The racking screw of a breaker truck runs through a fixed front beam and must push and pull 1 kN against it. Please design the thrust collar; one sits on each side of the beam, 1000 a year in all.

The screw's journal is 16 mm in diameter. On both sides of the beam the collar rubs on the 24 mm flange of a bearing bush, whose 16 mm bore runs out into the flange's face with a 1 mm radius. On the truck's side it is also the truck's end stop: with the truck fully back, the face of its nut must come to rest 12 mm from the bush flange. There the collar stands in a 34 mm hole in the truck's front plate.

The collar must turn with the screw and come off for service. Indoor, lightly greased.

The stop fixes the length: 12 mm fills the space between bush and nut. The diameter is mine to choose between the 24 mm flange it rubs on and the 34 mm hole it stands in. I take 32 mm, which leaves 1 mm all round and gives the nut a broad face to meet.

Thrust is no problem. The flat of the bush flange runs from 18 to 24 mm in diameter and offers 198 mm², so 1 kN makes 5 MPa.

To fix it to the screw I drill a 5 mm hole across the middle for a spring pin through collar and journal. The pin carries 500 N on each of two shear planes and can be driven out again. A set screw would rely on friction, and would mark the journal.

It is turned from free-cutting bar with a 16 mm bore, its outer edges are broken by 0.5 mm, and the same piece serves both sides.

CAD program (OpenSCAD, mm):

```openscad
// Screw collar.

$fn = 96;

HUB_D = 50;
JOURNAL_D = 16;
COLLAR_D = 32;
COLLAR_L = 12;

module shaft(d, start, end, edge = 0.5) {
    rotate_extrude()
        polygon([
            [0, start],
            [d / 2 - edge, start],
            [d / 2, start + edge],
            [d / 2, end - edge],
            [d / 2 - edge, end],
            [0, end]
        ]);
}

// Holes for spring pins, right across the axis, each given as [place along the axis, angle from the y axis].
module cross_holes(d, levers) {
    for (lever = levers)
        translate([0, 0, lever[0]])
            rotate([90, 0, lever[1]])
                cylinder(d = d, h = HUB_D, center = true);
}

difference() {
    shaft(COLLAR_D, -COLLAR_L / 2, COLLAR_L / 2);
    cylinder(d = JOURNAL_D, h = 2 * COLLAR_L, center = true);
    cross_holes(5, [[0, 0]]);
}
```
